Pads at both ends of a transformer's coils carry the clamping force and keep the low-voltage coil, a barrier tube and the high-voltage coil apart. 7200 are needed a year.

Radii are from the centre of the coils' rounded end; heights are from the support block's face.

- The coils' ends stand at height 6 once clamped.
- Low-voltage coil: radius 88 to 117. Barrier: 132.75 to 134.25. High-voltage coil: 150 to 180.
- The block is 55 wide. Two tabs stand on it at radii 124.9 and 142.1, each 11 (radially) x 20 and 18 high, tapering by 8° a side. A lip begins at radius 185.
- Clamping force 5 kN, about 7.4 kN when the coils grow warm. The pad has to absorb that growth.
- Conductors begin 20 inside the low-voltage coil's end and 28 inside the other. Nothing may bridge the gap beside them.
- Coils are lowered on from above. Class F temperature.

A spring that also centres three parts, at class F heat, means silicone. I take 50 Shore A, compression-moulded, with two cores for the tabs' pockets.

The flat part is 7.5 thick and is squeezed to 6, by 20%, which leaves travel for warm growth. Its stiffness is to be tested. It covers 90 x 53, 1 mm inside the coils' faces and the block's sides.

Two hoods slip over the tabs and fill the gaps on both sides of the barrier. Each is 0.8 wider than its gap of 15.75, so the coils are held without play. The hoods' sides are curved to the coils' radii.

They are moulded 21.5 high from the pad's underside, and the coils don't press on their tops. So they end at about height 21.5 and reach 15.5 into the gap: 4.5 short of the low-voltage conductor and 12.5 short of the other. Over the top 9 mm each side tapers in by 3 mm and leads the coils on as they come down.

CAD program (build123d, mm):

```python
"""Rubber pad. Its two hoods are the main gap's packers: they centre LV coil, barrier and HV coil dry, and end short of the windings.
x = 0 lies at radius 141, and z = 0 is the block's face under the clamped pad; the pad is drawn free, with its underside at z = -1.5"""

from build123d import *

LINER_R = 88
LV_R = 90
LV_PACK = 7.5
LV_DUCT = 10
WRAP_T = 1
DUCT_SHEET = 0.5  # on both faces of the duct
DUCT_R = LV_R + LV_PACK + DUCT_SHEET + LV_DUCT / 2
OUTER_PACK_R = DUCT_R + LV_DUCT / 2 + DUCT_SHEET
LV_OUT = OUTER_PACK_R + LV_PACK
HV_BORE_R, BARRIER_T = 150, 1.5
BARRIER_R = (LV_OUT + WRAP_T + HV_BORE_R - BARRIER_T) / 2
MAIN_GAPS = ((LV_OUT + WRAP_T, BARRIER_R), (BARRIER_R + BARRIER_T, HV_BORE_R))  # clear air over the windings' whole height
HV_R = 180
BLOCK_W = 55
BLOCK_CORNER = 3
PRESS_R = 141
PAD_T, PAD_SET = 7.5, 6  # free and squeezed; silicone of 50 Shore A, which takes up the warm coil's growth
PAD_INSET = 1
HOOD_W, HOOD_H, HOOD_LAND, HOOD_LEAD, HOOD_SQUEEZE = 26, 20, 11, 3, 0.8  # the pad's hoods over the tabs; each is squeezed so much in its gap
TAB_L = 11
TAB_W = 20
TAB_H = 18
TAB_TAPER = 8
UP = (Align.CENTER, Align.CENTER, Align.MIN)
Z_WAY = [0, 0, 1]


def tabs():
    """One stands in each half of the main gap"""
    with BuildPart() as part:
        with BuildSketch():
            with Locations(*[(sum(gap) / 2 - PRESS_R, 0) for gap in MAIN_GAPS]):
                RectangleRounded(TAB_L, TAB_W, BLOCK_CORNER)
        extrude(amount=TAB_H, taper=TAB_TAPER)
        extrude(part.faces().group_by(Axis.Z)[0], PAD_T - PAD_SET)
    return part.part


(wrap, inside), (outside, bore) = MAIN_GAPS
with BuildPart() as part:
    with BuildSketch(Plane.XZ):
        with Locations((-PRESS_R, 0)):
            for a, b in ((wrap - HOOD_SQUEEZE, inside), (outside, bore + HOOD_SQUEEZE)):
                Polygon((a, 0), (b, 0), (b, HOOD_LAND), (b - HOOD_LEAD, HOOD_H), (a + HOOD_LEAD, HOOD_H), (a, HOOD_LAND), align=None)
    revolve(axis=Axis((-PRESS_R, 0, 0), Z_WAY))
    Box(PRESS_R, HOOD_W, HOOD_H, align=UP, mode=Mode.INTERSECT)
    with BuildSketch(Plane.XY.offset(PAD_SET)):
        with Locations(((LINER_R + HV_R) / 2 - PRESS_R, 0)):
            RectangleRounded(HV_R - LINER_R - 2 * PAD_INSET, BLOCK_W - 2 * PAD_INSET, BLOCK_CORNER)
    extrude(amount=-PAD_T)
    add(tabs(), mode=Mode.SUBTRACT)

result = part.part
```
